Between a robot's chest and its moving head, something must hide the neck and close the head's underside. It stands still while the head pans and nods. Datum: top of the fixed bearing housing, on the pan axis, mm.
- Housing: 45 across.
- A post 40 across turns inside, up to the head.
- Two chest halves close round the neck from front and back. Their opening is about 84 across, with its upper edge at height 9.6. They may hold the part down.
- Nod axis: height 95; ±15°.
- The head closes round the part in two halves. Its opening below is 70 wide and 120 long, with a lip that ends 69 from the nod axis.
- No view into the head at any angle.
- No tools to fit it, if possible.
- 80 a year; wiped with damp cloths.

A bowl centred on the nod axis can close the head at every angle, because the head's lip then slides round it at a constant gap. I give it a radius of 67.5 mm, 1.5 mm inside the lip. The opening's end lies at arcsin (60 / 69) = 60°. With 15° of nod that makes 75°, and 77.4° at the opening's rounded corners. A bowl that reaches up to only 77° no longer overlaps the lip at full nod, and the 1.5 mm gap gives a view into the head. So mine goes up to 82°, which puts about 5 mm of bowl behind the lip's edge.

Below it a neck 59 mm across passes the 70 mm opening with 5.5 mm on each side. It flares into a collar 88 mm across, which covers the edge of the chest's opening. Under the collar is a groove and then a flange, 96 mm across. The chest halves close into the groove and trap the flange, so no screws are needed.

The foot has 0.3 mm to spare on each side of the housing, and the bore above it clears the turning post by 1 mm. For a printed foot 0.1 mm is too little: 45.2 mm can come out 0.3 mm small, at 44.9 mm, and then it doesn't slide on without sanding. My 45.6 mm still leaves 45.3 mm. If the foot sits hard to one side, the post keeps 0.7 mm and the head's lip 1.2 mm.

Bowl, collar and groove undercut each other, so I print the sleeve in one piece from PA12, with 2.5 mm walls and a collar that thins to 1 mm at its edge, and paint it.

CAD program (CadQuery, mm):

```python
"""Neck sleeve. Sits on the pan housing, and the chest's halves close into the groove under its collar. Its bowl shuts the head's opening at every angle.

z counts from the floor: the top of the housing, from which the brief measures, is at z = 1250.
"""

import math
import cadquery as cq


def polar(radius, angle):
    return radius * math.cos(math.radians(angle)), radius * math.sin(math.radians(angle))


WALL = 2.5
NECK_SEAT = 1215
HOUSING_D = 45
HOUSING_TOP = 35
HUB_D = 40
NOD_Z, NECK_R, NECKLINE_R, NECKLINE_Z = 1345, 29.5, 44, 1260
BOWL_R = 67.5
BOWL_ANGLE = 82  # degrees from straight down; at full nod the lip's corners reach 77.4


def bowl_point(radius, x):
    return x, NOD_Z - math.sqrt(radius**2 - x**2)


seat, flange, cove = NECK_SEAT + HOUSING_TOP, NECKLINE_Z - 7, 11
foot, bore = HOUSING_D / 2 + 0.3, HUB_D / 2 + 1  # a printed foot can come out 0.3 small across
drop, lip_r = polar(BOWL_R, BOWL_ANGLE)
inner_r = BOWL_R - WALL
cove_mid = polar(cove, 225)

result = (
    cq.Workplane("XZ")
    # foot, flange, groove and collar
    .moveTo(foot + 0.5, seat - 8)
    .lineTo(foot + 3, seat - 8)
    .lineTo(foot + 3, flange - WALL)
    .lineTo(NECKLINE_R + 4, flange - WALL)
    .lineTo(NECKLINE_R + 4, flange)
    .lineTo(NECK_R + 2, flange)
    .lineTo(NECK_R + 2, NECKLINE_Z)
    .lineTo(NECKLINE_R, NECKLINE_Z)
    .lineTo(NECKLINE_R, NECKLINE_Z + 1)
    .lineTo(NECK_R + cove, NECKLINE_Z + 1)
    .threePointArc(
        (NECK_R + cove + cove_mid[0], NECKLINE_Z + 1 + cove + cove_mid[1]),
        (NECK_R, NECKLINE_Z + 1 + cove),
    )
    # neck and bowl
    .lineTo(*bowl_point(BOWL_R, NECK_R))
    .threePointArc(bowl_point(BOWL_R, 50), (lip_r, NOD_Z - drop))
    .lineTo(math.sqrt(inner_r**2 - drop**2), NOD_Z - drop)
    .threePointArc(bowl_point(inner_r, 50), bowl_point(inner_r, NECK_R - WALL))
    # bore, down to the housing's seat
    .lineTo(NECK_R - WALL, NECKLINE_Z)
    .lineTo(bore, seat + WALL)
    .lineTo(bore, seat)
    .lineTo(foot, seat)
    .lineTo(foot, seat - 7.5)
    .close()
    .revolve(360, (0, 0, 0), (0, 1, 0))
)
```
